Under each fork tip of a pallet truck, two rollers of 85 mm diameter run in tandem in a frame that rocks with the floor. This part is one side of the frame. From its centre, where a journal ring is clamped by an M12 screw from outside, the 20 mm roller axles lie 47 mm to either side; they must neither turn nor slide out. The journal carries up to 4.8 kN. A fixed 8 mm pin on the arm outside, 24 mm from the centre, must keep the frame from turning over: seen from the frame, it may travel from 148 to 212 degrees, counted from the axle nearer the fork's tip. The rollers throw up grit from dry floors. Trucks for a year use 2,000.

All the interfaces lie in one plate, so it is laser-cut from 12 mm S355, then reamed and tapped. The thickness gives the M12 thread 12 mm of grip without a nut on the inside, where the rollers run.

Each axle takes half of 4.8 kN, which is 2,400 / (20 x 12) = 10 MPa in its hole. A 5 mm hole drilled from edge to edge crosses each axle's hole; a spring pin through plate and axle stops both turning and sliding.

The stop is an arc slot 9.2 mm wide, whose ends meet the pin and whose flanks stay 0.6 mm clear. To keep steel round it, the plate is 54 mm high in the middle. At the ends it drops to 36 mm, which leaves 24.5 mm to the floor beside each roller. The outline is the same both ways up, and one piece serves either side of the frame.

CAD program (CadQuery, mm):

```python
"""Bogie plate."""

from math import asin, cos, degrees, radians, sin
import cadquery as cq

STROKE = 95
ROLLER_D = 85
SIDES = (-1, 1)


def polar(r, angle, centre=(0, 0)):
    return centre[0] + r * cos(radians(angle)), centre[1] + r * sin(radians(angle))


def both(half):
    """The corners of a symmetric outline, from those of its +x half."""
    return [*half, *((-p[0], *p[1:]) for p in reversed(half))]


def arc_slot(r, start, end, width):
    middle, inner, outer = (start + end) / 2, r - width / 2, r + width / 2
    return (
        cq.Workplane("XY")
        .moveTo(*polar(outer, start))
        .threePointArc(polar(outer, middle), polar(outer, end))
        .threePointArc(polar(width / 2, end + 90, polar(r, end)), polar(inner, end))
        .threePointArc(polar(inner, middle), polar(inner, start))
        .threePointArc(polar(width / 2, start - 90, polar(r, start)), polar(outer, start))
        .close()
    )


def stop_slot(r, start, end, pin):
    """An arc slot whose ends stop a pin at these two angles, and whose flanks stay 0.6 clear of it."""
    short = degrees(0.55 / r)
    return arc_slot(r, start + short, end - short, pin + 1.2)


LINK = 150
ARM_Z = 40
ARM_DROP = degrees(asin((ARM_Z + STROKE - ROLLER_D / 2) / LINK))
PIN_D20 = 20
TANDEM = 47
BOGIE_T = 12
BOGIE_RANGE, BOGIE_STOP_D, BOGIE_STOP_R, BOGIE_STOP_ANGLE = (-52, 12), 8, 24, 198


def make_bogie_plate():
    half = [(TANDEM + 18, 18, 12), (TANDEM - 8, 18, 6), (26, 27, 10)]
    top = [(x, y) for x, y, r in both(half)]
    plate = cq.Workplane("XY").polyline([*top, *((-x, -y) for x, y in top)]).close().extrude(BOGIE_T)
    for x, y, r in half:
        corners = [
            e for e in plate.edges("|Z").vals()
            if abs(abs(e.Center().x) - x) < 0.01 and abs(abs(e.Center().y) - y) < 0.01
        ]
        plate = plate.newObject(corners).fillet(r)

    start, end = (BOGIE_STOP_ANGLE - ARM_DROP - a for a in BOGIE_RANGE[::-1])
    plate = plate.cut(stop_slot(BOGIE_STOP_R, start, end, BOGIE_STOP_D).extrude(BOGIE_T))  # keeps it from turning over

    pins = cq.Workplane("XY").pushPoints([(s * TANDEM, 0) for s in SIDES]).circle(PIN_D20 / 2).extrude(BOGIE_T)
    pivot = cq.Workplane("XY").circle(12 / 2).extrude(BOGIE_T)
    drillings = (
        cq.Workplane("XZ", origin=(0, 18, BOGIE_T / 2))
        .pushPoints([(s * TANDEM, 0) for s in SIDES])
        .circle(5 / 2)
        .extrude(36)
    )
    return plate.cut(pins).cut(pivot).cut(drillings)


result = make_bogie_plate()
```
